- Covers the cup pusher that reaches through a ward's wall hatch. 60 a year.
- Datum: on the pusher's base plate, at the middle of its near end; x right, y into the wall, z up. The plate is 285 mm long.
- Inside: moving and fixed parts reach from x -56.5 to 56.5 and up to z = 86. The far end stays open for the cup.
- A 5 mm lead hood, bonded in, lines the first 160 mm; it is cut away beside the drive.
- Screws come up through the plate, M3: (-49, 115), (-49, 220), (49, 17), (49, 278).
- A 28 mm lead pipe enters on the right near y = 63, 30 degrees off square, up to z = 28. Cables enter on the left at y = 39, z = 60, in a 25 mm grommet. Both stay when the cover is lifted.
- On top: camera, 0.3 kg, 1/4 inch screw at (0, 60), leads at (0, 73).
- On the right: microphone holder, M3 at (168.5, 40) and (181.5, 56) in y and z. Its lead enters at (192.5, 74), by a grommet in an 8 mm hole.
- On the near wall, in x and z: the hood's M4 screw at (-2, 70), the camera's M8 supply jack at (-37, 46), and an M12 gland for the supply cable at (-37, 22).
- Patients can touch it; wiped daily.

The contents set the section. 120 x 89 mm outside, in 1.5 mm sheet, leaves 117 x 87.5 inside: 2 mm beside the parts on either side and 1.5 above them.

The cover has to lift straight off over a pipe and a cable entry that stay. So both side walls have slots open at the foot: 36 mm wide and 29 high for the pipe, 31 wide and 75.5 high for the cables. Nothing needs unplugging there.

The sides, roof and near wall are folded from one DC01 blank; the far end is left open. Four feet, 14 mm wide, are folded inward between relief slots and hold self-clinching M3 nuts, so its four fixing screws are out of sight under the plate.

A 6.6 mm hole in the roof takes the camera's screw, with a 14 mm hole behind it for its leads. Powder coating suits daily wiping, but open corners would not: folding leaves a 0.3 mm seam at each end of the near wall, with a hole of about 3.5 mm at its top. So both corners are TIG-welded shut, with filler in the holes, before the cover is coated. They are dressed flush inside and out, as the lead hood fits close behind them. The program draws them unwelded.

CAD program (CadQuery, mm):

```python
"""Hatch cover."""

from math import radians, tan
import cadquery as cq

SHEET = 1.5
RELIEF, CORNER_GAP = 0.5, 0.3  # at the folded corners, which are TIG-welded shut and dressed before coating; their gaps are drawn open
CLEAR = {3: 3.4, 4: 4.5, 5: 5.5, 6: 6.6}  # ISO 273, medium
CLINCH = {3: (4.2, 6.3, 1.5), 4: (5.4, 7.9, 2), 5: (6.4, 8.7, 2)}  # self-clinching nuts: shank, body, height
UP = (True, True, False)

TOWER_X = 65
HEAD_X = -154
HEAD_Y = 560
HEAD_W = 120
HEAD_H = 89
HEAD_L = 285
COVER_FEET = [(-HEAD_W / 2 + 11, 115), (-HEAD_W / 2 + 11, 220), (HEAD_W / 2 - 11, 17), (HEAD_W / 2 - 11, HEAD_L - 7)]  # no cable lies over them
COVER_FOOT_W, COVER_FOOT_L = 14, 16
JACK_AT, GLAND_AT, LINING_SCREW_AT = (-37, 46), (-37, 22), (-2, 70)
SIDE_LEAD, SIDE_LEAD_HOLE = (39, 60), 25  # the slide's leads enter by a plate that stays when the cover is lifted
MIC_LEAD = (192.5, 74)
MIC_LEAD_HOLE = 8
CAMERA_LEADS = 13
CAMERA_Y = 60
MIC_Y = 175
MIC_Z = 30
HOLDER_SCREWS = ((-6.5, 10), (6.5, 26))
DUCT_D = 28
DUCT_BEND = 60
DUCT_CORNER = 531
DUCT_ENTRY = DUCT_CORNER + (TOWER_X - HEAD_X - HEAD_W / 2) / tan(radians(DUCT_BEND)) - HEAD_Y  # along the hatch cover's right wall
HEAD_FRONT = cq.Workplane("XZ")
HEAD_RIGHT = cq.Workplane("YZ", origin=(HEAD_W / 2, 0, 0))
HEAD_TOP = cq.Workplane("XY", origin=(0, 0, HEAD_H))


def window(x, y, w, h, r, depth):
    """A rounded opening through a side wall, centred on the wall's foot."""
    return cq.Workplane("YZ", origin=(x, y, 0)).rect(w, h).extrude(depth).edges("|X").fillet(r)


def foot(body, side, wall, y, width, length):
    """A tab folded in from the foot of the wall at x = side * wall, between two relief slots."""
    rise = 3 * SHEET
    slots = cq.Workplane().box(4 * SHEET, width + 2 * SHEET, rise, centered=UP)
    inside = (
        cq.Workplane()
        .box(length - SHEET, width, rise - SHEET, centered=(False, True, False))
        .edges("|Y and >X and <Z")
        .fillet(SHEET)
        .translate((0, 0, SHEET))
    )
    tab = (
        cq.Workplane()
        .box(length, width, rise, centered=(False, True, False))
        .edges("|Y and >X and <Z")
        .fillet(2 * SHEET)
        .cut(inside)
        .translate((-length, 0, 0))
    )
    if side < 0:
        tab = tab.rotate((0, 0, 0), (0, 0, 1), 180)
    at = (side * wall, y, 0)
    return body.cut(slots.translate(at)).union(tab.translate(at))


x, inset = HEAD_W / 2, 2 * SHEET + RELIEF

# Side walls and top
sides_inside = (
    cq.Workplane()
    .box(HEAD_W - 2 * SHEET, HEAD_L - inset, HEAD_H - SHEET, centered=(True, False, False))
    .edges("|Y and >Z")
    .fillet(SHEET)
)
sides = (
    cq.Workplane()
    .box(HEAD_W, HEAD_L - inset, HEAD_H, centered=(True, False, False))
    .edges("|Y and >Z")
    .fillet(2 * SHEET)
    .cut(sides_inside)
    .translate((0, inset, 0))
)

# Front wall, folded down from the top
front_inside = (
    cq.Workplane()
    .box(HEAD_W - 2 * inset, HEAD_L - SHEET, HEAD_H - SHEET, centered=(True, False, False))
    .edges("|X and <Y and >Z")
    .fillet(SHEET)
    .translate((0, SHEET, 0))
)
front = (
    cq.Workplane()
    .box(HEAD_W - 2 * inset, HEAD_L, HEAD_H, centered=(True, False, False))
    .edges("|X and <Y and >Z")
    .fillet(2 * SHEET)
    .cut(front_inside)
)

# The walls run on to the corners below the bends
front_edge = cq.Workplane().box(HEAD_W, SHEET, HEAD_H - inset, centered=UP).translate((0, SHEET / 2, 0))
side_edge = cq.Workplane().box(SHEET, 2 * (inset - SHEET - CORNER_GAP), HEAD_H - inset, centered=UP)
cover = (
    sides.union(front)
    .union(front_edge)
    .union(side_edge.translate((x - SHEET / 2, inset, 0)))
    .union(side_edge.translate((SHEET / 2 - x, inset, 0)))
)

for at in COVER_FEET:
    cover = foot(cover, 1 if at[0] > 0 else -1, x, at[1], COVER_FOOT_W, COVER_FOOT_L)

cover = cover.cut(cq.Workplane().pushPoints(COVER_FEET).circle(CLINCH[3][0] / 2).extrude(SHEET))
cover = (
    cover.copyWorkplane(HEAD_FRONT)
    .pushPoints([JACK_AT]).circle(8.2 / 2)
    .pushPoints([GLAND_AT]).circle(12.3 / 2)
    .pushPoints([LINING_SCREW_AT]).circle(CLEAR[4] / 2)
    .cutBlind(-SHEET)
)
cover = (
    cover.copyWorkplane(HEAD_TOP)
    .pushPoints([(0, CAMERA_Y)]).circle(CLEAR[6] / 2)
    .pushPoints([(0, CAMERA_Y + CAMERA_LEADS)]).circle(14 / 2)
    .cutBlind(-SHEET)
)
cover = (
    cover.copyWorkplane(HEAD_RIGHT)
    .pushPoints([(MIC_Y + u, MIC_Z + v) for u, v in HOLDER_SCREWS]).circle(CLEAR[3] / 2)
    .pushPoints([MIC_LEAD]).circle(MIC_LEAD_HOLE / 2)
    .cutBlind(-SHEET)
)

# Two slots, open at the foot: the cover lifts off the dose duct and the slide's leads
cover = cover.cut(window(x, DUCT_ENTRY + 0.5, DUCT_D + 8, 2 * DUCT_D + 2, 12, -SHEET))
cover = cover.cut(window(-x, SIDE_LEAD[0], SIDE_LEAD_HOLE + 6, 2 * SIDE_LEAD[1] + SIDE_LEAD_HOLE + 6, 12, SHEET))

result = cover
```
